- Job: one of four props that stiffen the post of a free-standing robot where it meets its base plate.
- Datum: the post's axis, at the plate's top face.
- Post: upright square tube of stainless steel 304, 76 mm across, 1.5 mm wall. The brace meets the middle of one face, 38 mm from the axis.
- Base plate: mild steel, 10 mm thick. A 12 mm vent hole, 127 mm from the axis, must open into the brace if that is hollow and closed by welding.
- Room: the plate's nearest edge is 152 mm from the axis. A socket plate on the post begins 198 mm up.
- Load: the robot tips at about 70 N m sideways, which is the most that the post's foot sees while it stands free.
- Indoors, in plain view.
- 40 a year.

If two opposite braces took the whole 70 N m, their feet, 254 mm apart, would carry 276 N each. At a slope of 56° that is 276 / sin 56° = 333 N along the brace. A 38 mm square tube with a 1.5 mm wall has about 213 mm² of section, so the stress is only 1.6 MPa. Strength doesn't set the size. The wall matches the post's, which makes an even weld.

The tube is stainless steel 304 like the post, so both can be polished after welding. It is sawn from stock with two mitres: one lies flat on the plate, the other upright against the post.

The centre line is 159 mm long and meets the post 132 mm up. The foot ends 150 mm from the axis, just inside the plate's edge, and the upper mitre ends 166 mm up, below the socket plate. The foot's opening lies over the vent hole.

CAD program (OpenSCAD, mm):

```openscad
// Brace. Along z, from the foot at 0 to the post.

$fn = 96;

POST = 76;
POST_WALL = 1.5;
TUBE_R = 3;
BRACE = 38;
BRACE_ANGLE = 56;
BRACE_REACH = 150;

BRACE_L = (BRACE_REACH - POST / 2 - BRACE / 2 / sin(BRACE_ANGLE)) / cos(BRACE_ANGLE);  // on its centre line

module rounded_square(size, r) {
    offset(r = r) square(size - 2 * r, center = true);
}

module square_tube(size, start, end) {
    translate([0, 0, start])
        linear_extrude(height = end - start)
            difference() {
                rounded_square(size, TUBE_R);
                rounded_square(size - 2 * POST_WALL, TUBE_R - POST_WALL);
            }
}

foot = BRACE / tan(BRACE_ANGLE);
top = BRACE * tan(BRACE_ANGLE);

intersection() {
    square_tube(BRACE, -BRACE, BRACE_L + BRACE);
    rotate([90, 0, 0])
        linear_extrude(height = 2 * BRACE, center = true)
            polygon([[BRACE, -foot], [BRACE, BRACE_L + top], [-BRACE, BRACE_L - top], [-BRACE, foot]]);
}
```
